Staff set up our driverless cart at a recess low in its side. This part is the back of that recess and carries the controls.

The side skin has an opening 305 mm wide, from 103 to 303 above the floor. Two cheeks close the recess left and right. Behind the skin's inner face there are 150 mm of free depth.

It carries a 7 inch touchscreen (cut-out 192 x 138, frame 202 x 148, 32 deep behind the panel) and six 22 mm operators in holes of 22.3, one of them a stop button with a 40 mm head. Each operator has a legend plate 30 wide, 48 high and 1 thick. People look down on it from standing height and hit the stop button with the flat hand. Nothing may fall in behind it from the top of the opening. Dry hall, 30 a year.

A reader stands far above this screen, so the panel leans back by 10 degrees. Over its height that costs 36 mm of depth, well inside the 150 there is. More lean would help the reader, but it would deepen the recess and hide the top row of buttons under its edge.

It is one piece of 3 mm S235, laser-cut with all openings. The top is folded forward to the skin, so the same sheet is back and roof: it closes the gap that the lean opens, and it stiffens the upper edge against a slap on the stop button. The foot starts just below the opening, where it is welded.

The screen sits in the middle and the operators in two columns of three, 127 mm to either side. That leaves 11 mm between the screen's frame and the legends, and 10.5 between the legends and the cheeks. At 60 mm pitch the 48 mm legends stand 12 apart.

CAD program (build123d, mm):

```python
"""Control panel.

The origin lies at its foot, 100 above the floor, on the skin's inner face and midway along the opening; Y points into the cart, Z up.
"""

import math
from build123d import *

THIN = 3
BEND_R = 4  # inside radius of all brake bends
RECESS_W = 305
RECESS_TOP = 303
PANEL_FOOT, PANEL_LEAN = 100, 10
SCREEN_UP = 90  # along the panel, from its foot
SCREEN_CUT_W = 192
SCREEN_CUT_H = 138
BUTTON_X, BUTTON_PITCH = 127, 60
BUTTON_HOLE = 22.3
SIDES = (-1, 1)


def polar(radius, angle):
    return radius * math.cos(math.radians(angle)), radius * math.sin(math.radians(angle))


def folded(plane, middle, radius=BEND_R, thickness=THIN):
    """The section of a bent sheet, from the corners of its middle line."""
    with BuildSketch(plane) as section:
        with BuildLine():
            FilletPolyline(*middle, radius=radius + thickness / 2)
        trace(line_width=thickness)
    return section.sketch


BUTTONS = [(s * BUTTON_X, k * BUTTON_PITCH) for s in SIDES for k in (1, 0, -1)]
PANEL_FACE = Plane((0, *polar(SCREEN_UP, 90 - PANEL_LEAN)), x_dir=(1, 0, 0), z_dir=(0, *polar(1, 180 - PANEL_LEAN)))

foot = polar(THIN / 2, -PANEL_LEAN)
top = RECESS_TOP - PANEL_FOOT + THIN / 2
knee = foot[0] + (top - foot[1]) * math.tan(math.radians(PANEL_LEAN))
with BuildPart() as panel:
    extrude(folded(Plane.YZ, [foot, (knee, top), (0, top)]), amount=RECESS_W / 2, both=True)
    with BuildSketch(PANEL_FACE):
        RectangleRounded(SCREEN_CUT_W, SCREEN_CUT_H, 1.5)
        with Locations(*BUTTONS):
            Circle(BUTTON_HOLE / 2)
    extrude(amount=-THIN, mode=Mode.SUBTRACT)

result = panel.part
```
